This is the panel users see round two sample sites: a steel port for drops and a well for cuvettes. Spills must stay on top of it, and fingers and pipettes need room.

Measure from the centre of the deck's oval recess, in mm. The recess is 107 × 138, 3.5 deep, and rises 11.3° to the rear. Its ledge carries a foam ring 1.5 thick. Four upright 2.2 mm screws come from below at (±24, −42.6), seats 16.4 down, and (±28, 41.7), seats 0.4 up.

The port's axis is upright 29.8 in front of centre, the well's 34.3 behind. Each ends in a level shoulder at least 31 across, 13.7 and 5.5 below centre, with a spigot 25 across and 1.2 high and a foam ring 3 thick round it. Foam wants 25 to 40% squeeze. The case may close 1.5 off centre. Someone may lean on the panel with 50 N. 70% ethanol stands on it at times. We need 1,000 yearly.

Ethanol may stand here rather than just pass over, so the material is glass-filled PBT, which resists it and stays stiff. It is injection moulded with a 2.5 mm wall and 0.25 mm of play at the rim. Because that gap shows, the gate sits in the middle of the underside and is milled off.

Each site gets a dish, 3 mm deep for the port and 8 mm for the well, where fingers must reach the cuvette. Below each dish a collar ends level, 2 mm above the shoulder. That squeezes the 3 mm foam by a third, and the ledge's ring goes from 1.5 to 1.0 mm likewise.

The collars stop 0.8 mm above the spigots. Neither spigot enters the 25.4 mm openings, so closing 1.5 mm off centre does no harm.

50 N midway between the screw rows, 84 mm apart, makes 1,050 N mm. About 70 mm of plate remains beside the port's opening, so the stress is near 14 MPa.

The model, in CadQuery:

```python
"""Sample insert, drawn where it sits in the case: y to the rear, z up, the centre of the deck's recess at (0, -110.25, 90.5)."""

import math
import cadquery as cq

THIN = 2.5
DRAFT = 1
OVAL = (53.5, -178, 77, -42.5, 104, 0.55)
INSERT_SEAT = 3.5
INSERT_SCREWS = [(s * x, y) for x, y in ((24, -45), (28, 41)) for s in (-1, 1)]  # on the insert's plane
CHASSIS_Z = 35
PORT_Y, WELL_Y, OPENING = -140, -76, 25.4
SEAL_GAP = 2
SPIGOT_H = 1.2
PORT_D = 31
PORT_H = 43
HOLDER_H = 50


def plane_of(row):
    _, y0, z0, y1, z1, _ = row
    return cq.Plane((0, (y0 + y1) / 2, (z0 + z1) / 2), (1, 0, 0), (0, z0 - z1, y1 - y0))


FACE = plane_of(OVAL)


def outline(side, end, down=0):
    """The oval made smaller at its sides and ends, and lowered square to its plane."""
    half, y0, z0, y1, z1, k = OVAL
    a, b = half - side, math.hypot(y1 - y0, z1 - z0) / 2 - end
    return (
        cq.Workplane(FACE)
        .workplane(offset=-down)
        .moveTo(a, 0)
        .bezier([(a, k * b), (k * a, b), (0, b)], includeCurrent=True)
        .bezier([(-k * a, b), (-a, k * b), (-a, 0)], includeCurrent=True)
        .bezier([(-a, -k * b), (-k * a, -b), (0, -b)], includeCurrent=True)
        .bezier([(k * a, -b), (a, -k * b), (a, 0)], includeCurrent=True)
        .wire()
        .val()
    )


def post(at, d, length, draft=DRAFT, way=1):
    """A drafted pin that widens upwards from at, or downwards with way -1."""
    end = d / 2 + length * math.tan(math.radians(draft))
    return cq.Workplane(obj=cq.Solid.makeCone(d / 2, end, length, cq.Vector(at), cq.Vector(0, 0, way)))


def boss(at, screw, length):
    """A cored boss for a thread-forming screw, its end at the point at."""
    return post(at, 2.1 * screw, length, 0.75).cut(post(at, 0.8 * screw, length, -0.5))


INSERT_SEATS = [FACE.toWorldCoords((x, y, -INSERT_SEAT - 4.3)) for x, y in INSERT_SCREWS]


def funnel(y, reach, depth, sink):
    """The dish that leads from the insert's face down to an opening at y."""
    along = (y - FACE.origin.y + depth * FACE.zDir.y) / FACE.yDir.y
    mouth = FACE.toWorldCoords((0, along, -sink))
    return (
        cq.Workplane(cq.Plane(mouth, FACE.xDir, FACE.yDir * -1))
        .moveTo(reach, 0)
        .bezier([(0.7 * reach, -0.15), (OPENING / 2 - 1, -depth)], includeCurrent=True)
        .lineTo(0, -depth)
        .lineTo(0, 1)
        .lineTo(reach, 1)
        .close()
        .revolve(360, (0, 0), (0, 1))
    )


OPENINGS = [(PORT_Y, 22, 3, CHASSIS_Z + PORT_H - SPIGOT_H + SEAL_GAP), (WELL_Y, 25, 8, CHASSIS_Z + HOLDER_H + SEAL_GAP)]

body = cq.Workplane()
for at in INSERT_SEATS:
    body = body.union(boss(at, 2.2, 9))
for y, _, _, z in OPENINGS:
    body = body.union(post((0, y, z), PORT_D, 20))

above = cq.Workplane(FACE).workplane(offset=-1.4).rect(300, 300).extrude(50)
plate = cq.Solid.makeLoft([outline(0.25, 0.25), outline(0.4, 1.5, THIN)], True)
body = body.cut(above).union(cq.Workplane(obj=plate))

for y, reach, depth, _ in OPENINGS:
    body = body.union(funnel(y, reach, depth, THIN))
for y, reach, depth, _ in OPENINGS:
    body = body.cut(funnel(y, reach, depth, 0))
for y, _, _, z in OPENINGS:
    body = body.cut(post((0, y, z), OPENING, 25)).cut(post((0, y, z), PORT_D + 3, 5, way=-1))

result = body
```
